Behind the white front of a gel imager's drawer, a second panel closes it and makes the light seal. Depths are from the pan's front face, heights from the drawer front's lower edge. The drawer front is 304 mm wide and 142.5 mm high, with sloping upper corners; its inner face lies 13 mm ahead and leans further forward above 87 mm. Round that face runs a rim 2.2 mm thick, which reaches 3 mm back; the panel must fit inside it. Its screw bosses end 2.5 mm ahead, at ±100 x 41, ±100 x 73 and ±122 x 105 mm; the first four screws come through the pan. A finger cup between the fronts also ends 2.5 mm ahead, and its flange needs backing at ±38 mm, 131 mm up. On the cabinet a foam frame, 6 mm wide and of 5 kPa, follows a line 7.5 mm inside the drawer front's outline. Its face is 1.5 mm behind the pan's front and must be pressed in 1.5 mm. A 30 N magnet holds the drawer against foam and a 2 N switch. Hands pull with up to 40 N. 1,500 a year.

The panel must be dark, flat at the back and exact along one line, so it is a shallow black cup moulded in PC-ABS V0, open to the front. The rear wall is 2.5 mm thick, which fills the space between pan and bosses: the four lower screws clamp the stack solid and take the 40 N pull into the pan, while the upper two join only the fronts. The rim is 2.4 mm thick and runs forward to the drawer front.

A rib 3 mm high runs round the back and sinks 1.5 mm into the foam. It tapers from 1.2 mm to about 0.7 mm, which releases it from the mould and keeps the push low. A flat face would load the foam's full width: 790 x 6 mm² x 0.005 MPa = 24 N, leaving the magnet only 4 N after the switch. The narrow rib loads roughly half that width.

Two upright ribs inside reach forward to the finger cup's flange and keep it against the drawer front when someone pushes the drawer shut.

The part in FreeCAD (millimetres):

```python
"""Inner front.

y runs to the rear and z up, from the product's origin: the pan's front face
is at y = 28.5, the drawer front's lower edge at z = 17.
"""

import FreeCAD as App
import Part
from FreeCAD import Vector
from math import atan, cos, radians, sin, tan

WALL = 3
DRAFT = 1
MOUTH = ((152, 17, 12), (152, 115, 22), (118, 159.5, 12))
THROAT_Y = 36
GASKET_T = 6
GASKET_IN = 7.5
SEAL_RIB = (1.2, 3)
RIB_TAPER = 5
SQUEEZE = 1.5
SHEET = 2
FACE_Y = 12.5
FACE_KNEE = 104
FACE_LEAN = 0.18
PAN_FRONT = THROAT_Y - GASKET_T + SQUEEZE - SEAL_RIB[1]
INNER_Y = PAN_FRONT - 2.5
HANDLE_FLANGE, LIP_RIB, LIP_RIB_AT = (4, 2), (1.8, 9), (38, 151)  # two ribs of the inner front back the handle's lip


def both(*points):
    return [(side * u, v) for side in (1, -1) for u, v in points]


PAN_POINTS, INNER_POINTS = both((100, 58), (100, 90)), both((122, 122))
FRONT_SCREWS = ([Vector(x, PAN_FRONT + SHEET, z) for x, z in PAN_POINTS]
                + [Vector(x, PAN_FRONT, z) for x, z in INNER_POINTS])


def whole(points):
    """The (x, z, radius) corners of a right half, with those of the left half."""
    return [*points, *((-u, v, r) for u, v, r in points[::-1])]


def rectangle(size, radius, u=0, v=0):
    """The (x, z, radius) corners of a rounded rectangle."""
    a, b = size[0] / 2, size[1] / 2
    return [(u + a, v - b, radius), (u + a, v + b, radius), (u - a, v + b, radius), (u - a, v - b, radius)]


def outline(points, y, grow=0):
    """A wire at y through counterclockwise corners, each rounded, then offset by grow."""
    corners = [Vector(u, y, v) for u, v, r in points]
    arcs = []
    for i, corner in enumerate(corners):
        before = (corner - corners[i - 1]).normalize()
        after = (corners(i + 1) if callable(corners) else corners[(i + 1) % len(corners)]) - corner
        after.normalize()
        n1 = Vector(before.z, 0, -before.x)
        n2 = Vector(after.z, 0, -after.x)
        miter = (n1 + n2) * (1 / (1 + n1.dot(n2)))
        radius = points[i][2]
        center = corner - miter * radius
        middle = (n1 + n2).normalize()
        arcs.append([center + n * (radius + grow) for n in (n1, middle, n2)])
    edges = []
    for i, arc in enumerate(arcs):
        edges.append(Part.Arc(*arc).toShape())
        edges.append(Part.LineSegment(arc[2], arcs[(i + 1) % len(arcs)][0]).toShape())
    return Part.Wire(edges)


def prism(y, points, grow, depth, draft):
    """The outline at y extruded towards the user; it narrows by draft degrees."""
    end = grow - abs(depth) * tan(radians(draft))
    return Part.makeLoft([outline(points, y, grow), outline(points, y - depth, end)], True, True)


def rounded(part, y, radius):
    """The part with the rim of its rear face, at y, rounded."""
    return part.makeFillet(radius, [e for e in part.Edges if abs(e.CenterOfMass.y - y) < 0.01])


def holes(spots, d, depth=8):
    return [Part.makeCylinder(d / 2, depth + 1, spot - Vector(0, depth, 0), Vector(0, 1, 0)) for spot in spots]


def seal_line():
    """The seal's rib, which narrows on both sides towards the rear."""
    width, height = SEAL_RIB
    outer = prism(PAN_FRONT, whole(MOUTH), width / 2 - GASKET_IN, -height, RIB_TAPER)
    inner = prism(PAN_FRONT, whole(MOUTH), -width / 2 - GASKET_IN, -height, -RIB_TAPER)
    return outer.cut(inner)


def behind_face(depth):
    """All that lies more than depth behind the drawer's face, whose upper part leans forward."""
    rise = 90
    radius = 150
    y = FACE_Y + depth
    lean = atan(FACE_LEAN)
    low = FACE_KNEE - radius * tan(lean / 2)
    knee = [Vector(-250, y - radius + radius * cos(a), low + radius * sin(a)) for a in (0, lean / 2, lean)]
    sides = Part.makePolygon([
        knee[2],
        Vector(-250, y - rise * FACE_LEAN, FACE_KNEE + rise),
        Vector(-250, 70, FACE_KNEE + rise),
        Vector(-250, 70, -20),
        Vector(-250, y, -20),
        knee[0],
    ])
    profile = Part.Wire([Part.Arc(*knee).toShape(), *sides.Edges])
    return Part.Face(profile).extrude(Vector(500, 0, 0))


def inner_room():
    return rounded(prism(INNER_Y, whole(MOUTH), -5.6, 25, -DRAFT), INNER_Y, (PAN_FRONT - INNER_Y) / 2)


def make_inner_front():
    inner = prism(PAN_FRONT, whole(MOUTH), -3.2, 25, -DRAFT)
    inner = inner.common(behind_face(WALL))
    inner = rounded(inner, PAN_FRONT, 2)
    inner = inner.fuse(seal_line())
    inner = inner.cut([inner_room(), *holes(FRONT_SCREWS, 4)])
    lip_ribs = [prism(INNER_Y, rectangle(LIP_RIB, 0.5, *at), 0, 20, DRAFT).common(behind_face(WALL + HANDLE_FLANGE[1]))
                for at in both(LIP_RIB_AT)]
    return inner.fuse(lip_ribs).removeSplitter()


result = make_inner_front()
Part.show(result)
```
